This sheet fills the middle 11.9 mm of each of the 18 tooth cores in a robot-joint motor, of which 10,000 are made a year. Measured from the motor's axis, its back is bonded into an 85 mm seat, its face looks across a 0.5 mm air gap at a 61.5 mm magnet rotor, and the next core follows every 20°. A tool presses all backs out to 85 mm while the cores are joined, and no joint may stand proud of that. Copper wires run between 32.3 mm and a radius of 39.8 mm, no nearer than 2.7 mm to the tooth's centreline, and need 0.5 mm to the steel. Each millimetre of height carries 5.7 µWb at up to about 500 Hz, half of it going each way round. It works from -40 to 125 °C.

Over six million sheets a year pay for a progressive die, and alternating flux at 500 Hz asks for thin coated electrical steel: 34 sheets of 0.35 mm.

The wires leave room for a tooth 4.4 mm wide, which carries 5.7/4.4 = 1.3 T. The yoke takes half the flux, so 2.2 mm is enough.

The tool sets the diameter, so the yoke ends must not touch first. They leave a gap of 0.05 mm. A round tongue on one end enters a groove in the other with 0.05 mm all round, and has no undercut to catch on. The back's corners are bevelled by 0.2 mm, so that a weld in the seam stays below the seat.

Three half-sheared pegs of 0.7 mm, one in the tooth and two in the yoke, grip pits 0.02 mm smaller in the next sheet. The groove in the back, 2 mm wide and 0.5 mm deep, holds adhesive.

The part in CadQuery (millimetres):

```python
"""Lamination."""

import cadquery as cq
from math import asin, cos, degrees, radians, sin, tan

TEETH = 18
TOOTH_ANGLE = 360 / TEETH
STATOR_D = 85  # js8, given by the sizing ring in which the seams are welded; the joint's H7 seat is warmed and bonded over it
BORE_D = 62.5
SHEET = 0.35
SHOE_W = 7.7
GROOVE_W, GROOVE_DEPTH, GROOVE_SLOPE = 2, 0.5, 45  # glue groove in each segment's back
SEAM_BEVEL = 0.2  # keeps the laser weld below the seat
TOOTH_W = 4.4
YOKE_D = STATOR_D - TOOTH_W  # each way round, the yoke carries half a tooth's flux
SHOE_X = 31.8  # the shoe's back
PUNCH_R = 0.2
TONGUE_R, TONGUE_L = 0.5, 0.4  # round and without undercut: it leads itself into the neighbour's groove
SEAM_GAP = 0.05  # takes up the scatter of the segments' widths; resin fills it behind the weld
YOKE_MIDDLE = (STATOR_D + YOKE_D) / 4
PEG_D, PEG_H, PEG_GRIP = 0.7, 0.15, 0.02  # half-sheared interlocks
PEG_X, PEG_ANGLE = 34, 5.5  # one in the tooth, two in the yoke


def polar(r, angle):
    return r * cos(radians(angle)), r * sin(radians(angle))


def sector(inner_d, outer_d, angle, gap=0.0):
    """A piece of a ring about +X, angle wide, less gap along both its sides."""
    inner_r, outer_r = inner_d / 2, outer_d / 2
    inner_x, inner_y = polar(inner_r, angle / 2 - degrees(asin(gap / inner_r)))
    outer_x, outer_y = polar(outer_r, angle / 2 - degrees(asin(gap / outer_r)))
    return (
        cq.Workplane("XY")
        .moveTo(inner_x, -inner_y)
        .lineTo(outer_x, -outer_y)
        .threePointArc((outer_r, 0), (outer_x, outer_y))
        .lineTo(inner_x, inner_y)
        .threePointArc((inner_r, 0), (inner_x, -inner_y))
        .close()
        .extrude(SHEET)
    )


def slots(x, outer_d, y):
    """The two half slots beside a tooth: beyond x, inside outer_d, and outside +-y."""
    beyond = cq.Workplane("XY").center(x + outer_d / 2, 0).rect(outer_d, TOOTH_W + 2 * SHOE_W).extrude(SHEET)
    middle = cq.Workplane("XY").rect(2 * outer_d, 2 * y).extrude(SHEET)
    return (
        cq.Workplane("XY")
        .circle(outer_d / 2)
        .extrude(SHEET)
        .intersect(beyond)
        .cut(middle)
        .edges("|Z")
        .fillet(PUNCH_R)
    )


def seam_round(side, radius):
    """The round of the tongue (side 1) or of its groove (side -1)."""
    return (
        cq.Workplane("XY")
        .center(YOKE_MIDDLE, TONGUE_L - TONGUE_R)
        .circle(radius)
        .extrude(SHEET)
        .rotate((0, 0, 0), (0, 0, 1), side * TOOTH_ANGLE / 2)
    )


def tooth(step=0.0):
    """Yoke arc, tooth and shoe, the tooth narrower by step on each side; a tongue on one end of the yoke, its groove in the other."""
    run = GROOVE_DEPTH / tan(radians(GROOVE_SLOPE))
    floor, mouth = GROOVE_W / 2 - run, GROOVE_W / 2 + run
    groove = (
        cq.Workplane("XY")
        .center(STATOR_D / 2, 0)
        .polyline([(-GROOVE_DEPTH, -floor), (GROOVE_DEPTH, -mouth), (GROOVE_DEPTH, mouth), (-GROOVE_DEPTH, floor)])
        .close()
        .extrude(SHEET)
    )
    return (
        sector(BORE_D, STATOR_D, TOOTH_ANGLE, SEAM_GAP / 2)
        .edges("|Z")
        .edges(">X")
        .chamfer(SEAM_BEVEL)
        .cut(slots(SHOE_X, YOKE_D, TOOTH_W / 2 - step))
        .cut(slots(SHOE_X - TOOTH_W, YOKE_D - TOOTH_W, SHOE_W / 2))
        .union(seam_round(1, TONGUE_R))
        .cut(seam_round(-1, TONGUE_R + SEAM_GAP))
        .cut(groove)
    )


PEGS = [(PEG_X, 0), polar(YOKE_MIDDLE, -PEG_ANGLE), polar(YOKE_MIDDLE, PEG_ANGLE)]

pegs = cq.Workplane("XY", origin=(0, 0, SHEET)).pushPoints(PEGS).circle(PEG_D / 2).extrude(PEG_H)
recesses = cq.Workplane("XY").pushPoints(PEGS).circle((PEG_D - PEG_GRIP) / 2).extrude(PEG_H)

result = tooth().union(pegs).cut(recesses)
```
